This part holds a flat motor under a toy robot's deck and fixes its gear centre without adjustment.

Datum: deck underside, at the motor's front face and above its axis. x points out along the shaft, y forward, depth down.
- Can: 24.4 mm diameter, 12.3 mm long, axis parallel to the deck, to be pressed up against it. The front boss is 6.4 mm across and 0.8 mm high. Leads leave the back rim, upward and rearward. Above the can the deck has a slot, x -10 to -1.3 and y -15 to 15, so the can bears on the rails beside it.
- Front screw, 2.3 mm, at (-2.5, 17.5), through a 0.8 mm steel bracket lying on the deck. The bracket has a 2.4 mm locating hole at (-7.5, 15).
- Rear screw at (-7.5, -17.5), straight into the deck. A 1.9 mm locating hole is at (-2.5, -17.5).
- A 2 mm axle turns at y 17.5, 15 mm deep. Keep behind x 1.5, and within 35 mm depth.

The motor weighs 22 g and its gear pushes with about 0.2 N. Children should be able to attach rods underneath, on 1.9 mm holes. 100,000 a year.

The forces are slight; position matters. I mould a U in ABS with 2 mm walls and two feet. Its saddle is 0.15 mm shallower than the can, so tightening both screws presses the motor on the deck.

Two pegs do the locating: 2.35 mm in the bracket and 1.8 mm in the deck. The front foot is relieved by 0.8 mm for the bracket, so both feet seat hard.

A 1 mm lip overlaps the can's front by about 1.5 mm, and a stop stands 0.3 mm behind it, so the motor cannot slide out along its axis. The lip is open in the middle for boss and shaft. Two outside ribs, 1 mm high, stiffen the U and still clear the axle.

The crown is thickened to 29 mm depth and carries eight building holes. The legs have 2.5° of draft and the ends 0.6°, so the part draws off one core that also forms the pegs.

The part in CadQuery (millimetres):

```python
"""Motor clamp, drawn upside down: +Z is depth below the deck. The deck's underside is z = 0; the motor's axis is along X and its front face at x = 0. The front foot is toward +Y."""

import cadquery as cq
from math import cos, radians, sin, tan

GRID = 5
PILOT_D = 1.9  # takes a 2.3 tapping screw
CLEAR_D = 2.4  # lets it pass
LEAD_IN = 0.3
DRAFT = 1
BRACKET_T = 0.8  # the brackets carry the deck
CAN_D = 24.4
CAN_L = 12.3
CLAMP_WALL, CLAMP_BACK, CLAMP_EDGE_R = 2, -13, 0.3
CLAMP_NIP = 0.15  # the saddle is so much shallower than the can and presses it on the rails beside the deck's slot; both give a little
CLAMP_LEG_DRAFT, CLAMP_END_DRAFT = 2.5, 0.6
LIP_T, LIP_H, LIP_NOTCH_W, LIP_NOTCH_L = 1, 1.5, 6, 2.5
STOP_W, STOP_T, STOP_GAP, STOP_TOP = 5, 1.4, 0.3, 26.7
RIB_T, RIB_H, RIB_X = 1.1, 1, (-10, 0)
FOOT_T, FOOT_SPAN, FOOT_R, FOOT_HOLE_X, FOOT_HOLE_D = 2.8, 7 * GRID, 2.5, (-7.5, -2.5), 2.7
FOOT_HOLES = [(FOOT_HOLE_X[1], FOOT_SPAN / 2), (FOOT_HOLE_X[0], -FOOT_SPAN / 2)]  # front and rear
BRACKET_PEG_SIZE, DECK_PEG_SIZE = (CLEAR_D - 0.05, BRACKET_T - 0.05), (PILOT_D - 0.1, 2)  # across and long
BRACKET_PEG, DECK_PEG = (FOOT_HOLE_X[0], (FOOT_SPAN - GRID) / 2, BRACKET_T), (FOOT_HOLE_X[1], -FOOT_SPAN / 2, 0)
CROWN_H, CROWN_X, CROWN_LOBE, CROWN_R, CROWN_WAIST = 29, -6, 8.2, 2.3, 4.8
CROWN_HOLE_L, CROWN_HOLE_TAPER = 9, 0.05


def polar(radius, angle):
    return radius * cos(radians(angle)), radius * sin(radians(angle))


def drafted_block(length, width, radius, height, angle=DRAFT):
    """A round-cornered block on z = 0 whose sides lean in."""
    outline = cq.Sketch().rect(length, width).vertices().fillet(radius)
    return cq.Workplane("XY").placeSketch(outline).extrude(height, taper=angle)


def band(radius, x0, x1, edge_r=0.0):
    """A solid length of the clamp's U at that radius about the motor's axis, with drafted legs and ends; x0 and x1 hold at the top of the can."""
    centre, lean = CAN_D / 2, tan(radians(CLAMP_END_DRAFT))
    y, z = polar(radius, CLAMP_LEG_DRAFT)
    sole = y + (centre + z) * tan(radians(CLAMP_LEG_DRAFT))
    wider, narrower = CAN_D * lean, (CROWN_H - CAN_D) * lean
    ends = (
        cq.Workplane("XZ", origin=(0, CAN_D, 0))
        .polyline([(x0 - wider, 0), (x1 + wider, 0), (x1 - narrower, CROWN_H), (x0 + narrower, CROWN_H)])
        .close()
        .extrude(2 * CAN_D)
    )
    piece = (
        cq.Workplane("YZ", origin=(-CAN_D, 0, 0))
        .moveTo(y, centre + z)
        .lineTo(sole, 0)
        .lineTo(-sole, 0)
        .lineTo(-y, centre + z)
        .threePointArc((0, centre + radius), (y, centre + z))
        .close()
        .extrude(2 * CAN_D)
        .intersect(ends)
    )
    if edge_r:
        piece = piece.edges("not #Z").fillet(edge_r)
    return piece


def peg(d, length):
    """It hangs from z = 0."""
    pin = cq.Solid.makeCone(d / 2, d / 2 - length * tan(radians(DRAFT)), length, dir=cq.Vector(0, 0, -1))
    return cq.Workplane(obj=pin).edges("<Z").chamfer(LEAD_IN)


outer, toe = CAN_D / 2 + CLAMP_WALL, FOOT_SPAN / 2 + FOOT_R
clamp = band(outer, CLAMP_BACK, LIP_T, edge_r=CLAMP_EDGE_R)
for x in RIB_X:
    clamp = clamp.union(band(outer + RIB_H, x - RIB_T / 2, x + RIB_T / 2, edge_r=CLAMP_EDGE_R))

# a pad on the crown, to build on
lobe = drafted_block(CROWN_LOBE, CROWN_LOBE, CROWN_R, CROWN_H - CAN_D / 2).rotate((0, 0, 0), (0, 0, 1), 45)
for y in (-GRID, GRID):
    clamp = clamp.union(lobe.translate((CROWN_X, y, CAN_D / 2)))
waist = drafted_block(CROWN_WAIST, 2 * GRID, CLAMP_EDGE_R, CROWN_H - CAN_D)
clamp = clamp.union(waist.translate((CROWN_X, 0, CAN_D)))

# the feet; the front one is relieved by the bracket's thickness
foot = drafted_block(GRID + 2 * FOOT_R, toe - CAN_D / 2, FOOT_R - CLAMP_EDGE_R, FOOT_T)
for side in (-1, 1):
    clamp = clamp.union(foot.translate((sum(FOOT_HOLE_X) / 2, side * (toe + CAN_D / 2) / 2, 0)))
clamp = clamp.cut(cq.Workplane("XY").box(FOOT_SPAN, FOOT_SPAN, BRACKET_T, centered=(True, False, False)))

# the seat, with a notched lip in front of the can and a stop behind it
clamp = clamp.cut(band(CAN_D / 2, CLAMP_BACK - STOP_T, 0).translate((0, 0, -CLAMP_NIP)))
clamp = clamp.cut(band(CAN_D / 2 - LIP_H, -LIP_T, 2 * LIP_T))
notch = drafted_block(2 * LIP_NOTCH_L, LIP_NOTCH_W, 2 * CLAMP_EDGE_R, CROWN_H - CAN_D / 2, -DRAFT)
clamp = clamp.cut(notch.translate((LIP_T, 0, CAN_D / 2)))
clamp = clamp.union(
    cq.Workplane("XY", origin=(-CAN_L - STOP_GAP - STOP_T / 2, 0, CAN_D - LIP_H))
    .box(STOP_T, STOP_W, STOP_TOP - CAN_D + LIP_H, centered=(True, True, False))
)

clamp = clamp.cut(cq.Workplane("XY").pushPoints(FOOT_HOLES).circle(FOOT_HOLE_D / 2).extrude(FOOT_T))
for place, pin in ((BRACKET_PEG, peg(*BRACKET_PEG_SIZE)), (DECK_PEG, peg(*DECK_PEG_SIZE))):
    clamp = clamp.union(pin.translate(place))

crown_hole = cq.Solid.makeCone(
    PILOT_D / 2 + CROWN_HOLE_TAPER, PILOT_D / 2 - CROWN_HOLE_TAPER, CROWN_HOLE_L, dir=cq.Vector(0, 0, -1)
)
for y in (-GRID, GRID):
    clamp = clamp.cut(
        cq.Workplane("XY", origin=(CROWN_X, y, CROWN_H))
        .polarArray(GRID / 2, 0, 360, 4)
        .eachpoint(lambda loc: crown_hole.moved(loc), useLocalCoordinates=True)
    )

result = clamp
```
